- The still half of a rotary joint that passes water, return water and argon to a turning 25 mm rotor, at up to 2 rpm and 6 bar.
- Datum: end face of the drum that carries the rotor; distances run rearward.
- Rotor holes: water 20 mm, return 32 mm, gas 56 mm.
- Two flanged bushes carry the body: 28 mm outside, 6.5 mm long, flanges 35 × 1.5 mm. A fixed support stands at 74 mm; leave 0.5 mm of end play.
- A brush housing with a 61 mm bore reaches to 5 mm.
- The support holds a 6 mm pin in a rubber bush, 22.5 mm below the axis, against rotation; worst torque 15 N m.
- Hoses come from above on M6 nipples with 9 mm hexagons.
- The return hose brings 200 A, which leaves by two M5 lugs on one side; an M3 lug senses voltage.
- Leaks must reach neither gas nor brushes. A tray lies 57 mm below the axis.
- 12 a year.

The body carries water and current, so it is brass C360, which conducts, resists water and turns cleanly.

Five O-rings of 25 × 2 mm separate four ports at 12 mm pitch. The third port, between return water and gas, is a vented drain. The seal grooves are 28.2 mm across, which squeezes the rings by 20%. A 4 mm groove at each port feeds the rotor's holes at any angle. Bore, bush seats and grooves are cut in one chucking, so they share an axis.

The length is 74 − 2 × 1.5 − 0.5 = 70.5 mm. The outside is 60 mm, with a 42 mm nose where it enters the brush housing.

A flat on top takes the M6 ports, and one on the side the lugs. Two drains open downward, at the third port and behind the front bush, both outside the brush housing. The pin has a reamed seat, 9 mm deep; at 15 N m it sees 670 N.

The part in CadQuery (millimetres):

```python
"""Union body. Rides on the rotor in two bushes; a pin in rubber keeps it from turning. The O-rings are squeezed 20 %.

Z runs rearward from the body's front face, 1.5 mm behind the drum's end face; -X is up, and the lugs are on +Y.
The constants for places along the axis (drum, ports, seals, drains, lugs) count from a point 230 mm ahead of the drum's end face.
"""

import cadquery as cq

LEAD_IN, TIGHT = 0.5, 0.02  # chamfer of a seat; how far under size a dowel's press hole is reamed
PITCH = {3: 0.5, 5: 0.8, 6: 1}
DRUM_X = (174, 230)
ROTOR_D = 25
UNION_BUSH_D = 28
UNION_BUSH_L = 6.5
UNION_BUSH_T = 1.5
WEEP_W = 2.5
UNION_X, UNION_L, UNION_D, UNION_NOSE, UNION_FLAT, UNION_SIDE = DRUM_X[1] + UNION_BUSH_T, 70.5, 60, (42, 4.5), 22, 25
PORT_PITCH = 12
PORT_FIRST = 250
TORQUE_PIN_R = 22.5
PORTS = [PORT_FIRST + PORT_PITCH * k for k in range(4)]  # water in, water out with the weld current, drain, gas
SEALS = [PORT_FIRST + PORT_PITCH * (k - 0.5) for k in range(5)]
DRAINS, DRAIN_SEAT = (UNION_X + UNION_BUSH_L + WEEP_W / 2, PORTS[2]), 6  # what passes a seal drips onto the tray, clear of the brushes
LUG_X, LUG_Z, SENSE_X = (246, 262), 11, 280
SLIP = 0.1
LINE_D = 4


def turned(section):
    """Revolves a section (radius, z) about Z."""
    return cq.Workplane("XZ").polyline(section).close().revolve(360, (0, 0, 0), (0, 1, 0))


def make_holes(part, section, points, along):
    """Holes of a turned section that enter at points and run along a direction."""
    tool = turned(section).val()
    for p in points:
        part = part.cut(cq.Workplane(obj=tool.moved(cq.Plane(origin=p, normal=along).location)))
    return part


def tapped(part, points, along, thread, depth):
    pitch = PITCH[thread]
    r, core, end = thread / 2, (thread - pitch) / 2, depth + 2 * pitch
    section = [(0, 0), (r, 0), (r, depth), (core, depth), (core, end), (0, end + 0.6 * core)]
    return make_holes(part, section, points, along)


def bored(part, points, along, d, depth):
    """A reamed or bored H7 seat with a lead-in."""
    r = d / 2
    section = [(0, 0), (r + LEAD_IN, 0), (r, LEAD_IN), (r, depth), (0, depth + 0.6 * r)]
    return make_holes(part, section, points, along)


bore, weep, rear = ROTOR_D + 0.3, UNION_BUSH_L + WEEP_W, UNION_L - UNION_BUSH_L
grooves = sorted([(x - UNION_X, 2.65, ROTOR_D + 3.2) for x in SEALS] + [(x - UNION_X, 4, ROTOR_D + 4) for x in PORTS], reverse=True)
inside = [p for z, w, d in grooves
          for p in ((bore / 2, z + w / 2), (d / 2, z + w / 2), (d / 2, z - w / 2), (bore / 2, z - w / 2))]
bush_r, nose_r, body_r, bore_r = UNION_BUSH_D / 2, UNION_NOSE[0] / 2, UNION_D / 2, bore / 2

body = turned([
    (bush_r, LEAD_IN), (bush_r + LEAD_IN, 0),
    (nose_r - LEAD_IN, 0), (nose_r, LEAD_IN), (nose_r, UNION_NOSE[1]),
    (body_r - LEAD_IN, UNION_NOSE[1]), (body_r, UNION_NOSE[1] + LEAD_IN),
    (body_r, UNION_L - LEAD_IN), (body_r - LEAD_IN, UNION_L),
    (bush_r + LEAD_IN, UNION_L), (bush_r, UNION_L - LEAD_IN), (bush_r, rear),
    (bore_r + LEAD_IN, rear), (bore_r, rear - LEAD_IN),
    *inside,
    (bore_r, weep + LEAD_IN), (bore_r + LEAD_IN, weep), (bush_r, weep),
])

# flats on the top and on the lug side
body = body.cut(
    cq.Workplane("XY").box(UNION_D, 2 * UNION_D, UNION_L, centered=(False, True, False))
    .translate((-UNION_FLAT - UNION_D, 0, 0))
)
body = body.cut(
    cq.Workplane("XY").box(2 * UNION_D, UNION_D, UNION_L, centered=(True, False, False))
    .translate((0, UNION_SIDE, 0))
)

# ports
body = tapped(body, [(-UNION_FLAT, 0, x - UNION_X) for x in PORTS], (1, 0, 0), 6, 6.5)
body = (
    body.copyWorkplane(cq.Workplane("YZ", origin=(-UNION_FLAT, 0, 0)))
    .pushPoints([(0, x - UNION_X) for x in PORTS])
    .circle(3.5 / 2)
    .cutBlind(UNION_FLAT - bore / 2 + 0.5)
)

# lugs and sensor
body = tapped(body, [(-LUG_Z, UNION_SIDE, x - UNION_X) for x in LUG_X], (0, -1, 0), 5, 10)
body = tapped(body, [(-LUG_Z, UNION_SIDE, SENSE_X - UNION_X)], (0, -1, 0), 3, 6.5)

# drains, each with the seat of a 4 mm drain tube, which is glued in
drains = [(0, x - UNION_X) for x in DRAINS]
body = (
    body.copyWorkplane(cq.Workplane("YZ", origin=(UNION_D / 2, 0, 0)))
    .pushPoints(drains)
    .circle((LINE_D + SLIP) / 2)
    .cutBlind(-DRAIN_SEAT)
    .copyWorkplane(cq.Workplane("YZ", origin=(UNION_D / 2, 0, 0)))
    .pushPoints(drains)
    .circle(WEEP_W / 2)
    .cutBlind(-((UNION_D - UNION_BUSH_D) / 2 + 0.3))
)

# torque pin
body = bored(body, [(TORQUE_PIN_R, 0, UNION_L)], (0, 0, -1), 6 - TIGHT, 9)

result = body
```
